- Job: carry a sample through a horizontal tube furnace and on to a balance. Holds 9 mL or 20 g with 3 mm of freeboard.
- Datum: the bench plane and the outer face of the rear end.
- Rear end: a pull ring's neck meets this face over a 6 mm circle, centred on the mid-plane 8 mm above the bench. It pulls rearward with up to 5 N.
- Furnace tube: 34 mm bore. The trough lies loose in it and enters front first over the tube's lip.
- Tray pocket: 22 mm wide and 14 mm high, with 114 mm of length ahead of the rear face.
- Stands level, and must not tip under 5 g on the side rim.
- Mass: 14 g at most.
- Heat: 1,100 °C in oxygen, nitrogen or argon, entered from cold. Washed in dilute nitric or hydrochloric acid.
- Ash must brush out.
- 1,000 a year.

Going cold into 1,100 °C decides the material: quartz glass, which grows only about 0.059 mm on 100 mm. It is too stiff to mould, so I start from 20 × 1.5 mm tube, close both ends on a glass lathe and slit it lengthwise.

The cut lies 3 mm above the tube's axis. Filled to the axis, a 100 mm body holds 10 mL, and the 3 mm above is the freeboard. The height comes to 12 mm.

The front is a hemisphere, to climb the lip. The rear is flat, to give the neck a full 6 mm seat, and 2 mm thick. Flattening the underside by 1 mm leaves a standing face 8 mm wide, enough for about 10 g on the side rim. The floor is flattened too and keeps its 1.5 mm.

Inside corners of R1.5 and R1.8 let ash brush out. The cut rim is fire-polished to R0.6, which removes the chipped edges.

The model, in build123d:

```python
"""Trough. Tube axis along X, tip of the nose at the origin."""

from build123d import *

LENGTH = 100  # nose to the outside of the end wall
TUBE_D = 20
WALL = 1.5
END_WALL = 2  # glass gathers at both ends, where the tube is closed
HEIGHT = 12
RIM_R = 0.6  # rounded by the fire polish
FLAT_DEPTH = 1  # gives a standing face 8 wide
FLAT_BLEND_R = 1.5
DRAW_IN = 0.5  # the sides narrow toward the end wall
DRAW_LENGTH = 10
DRAW_BLEND_R = 50
END_CORNER_R = 2.5
END_FILLET_R = 1.8  # inside, so that ash brushes out
TUBE_R = TUBE_D / 2
BORE_R = TUBE_R - WALL
AXIS_Z = TUBE_R - FLAT_DEPTH  # above the bench
RIM_Z = HEIGHT - AXIS_Z  # above the tube's axis


def tube_profile(r, inset, corner_r):
    """Half outline of the closed tube along X, from the nose to the end wall."""
    end = LENGTH - inset
    with BuildLine() as profile:
        RadiusArc((inset, 0), (inset + r, r), r)
        FilletPolyline((inset + r, r), (LENGTH - DRAW_LENGTH, r), (end, r - DRAW_IN), (end, 0),
                       radius=[DRAW_BLEND_R, corner_r])
    return profile.wire()


OUTSIDE = tube_profile(TUBE_R, 0, END_CORNER_R)
INSIDE = tube_profile(BORE_R, END_WALL, END_FILLET_R)


def flattened(profile, floor_z):
    """A profile revolved about X, with a flat underneath."""
    with BuildPart() as body:
        with BuildSketch(Plane.XZ):
            make_face(profile.close().edges())
        revolve(axis=Axis.X)
        split(bisect_by=Plane.XY.offset(floor_z))
        fillet(body.faces().sort_by(Axis.Z)[0].edges(), FLAT_BLEND_R)
    return body.part


outside, inside = flattened(OUTSIDE, -AXIS_Z), flattened(INSIDE, WALL - AXIS_Z)
with BuildPart() as trough:
    add(outside)
    add(inside, mode=Mode.SUBTRACT)
    split(bisect_by=Plane.XY.offset(RIM_Z), keep=Keep.BOTTOM)
    fillet(trough.faces().sort_by(Axis.Z)[-1].edges(), RIM_R)

result = trough.part
```
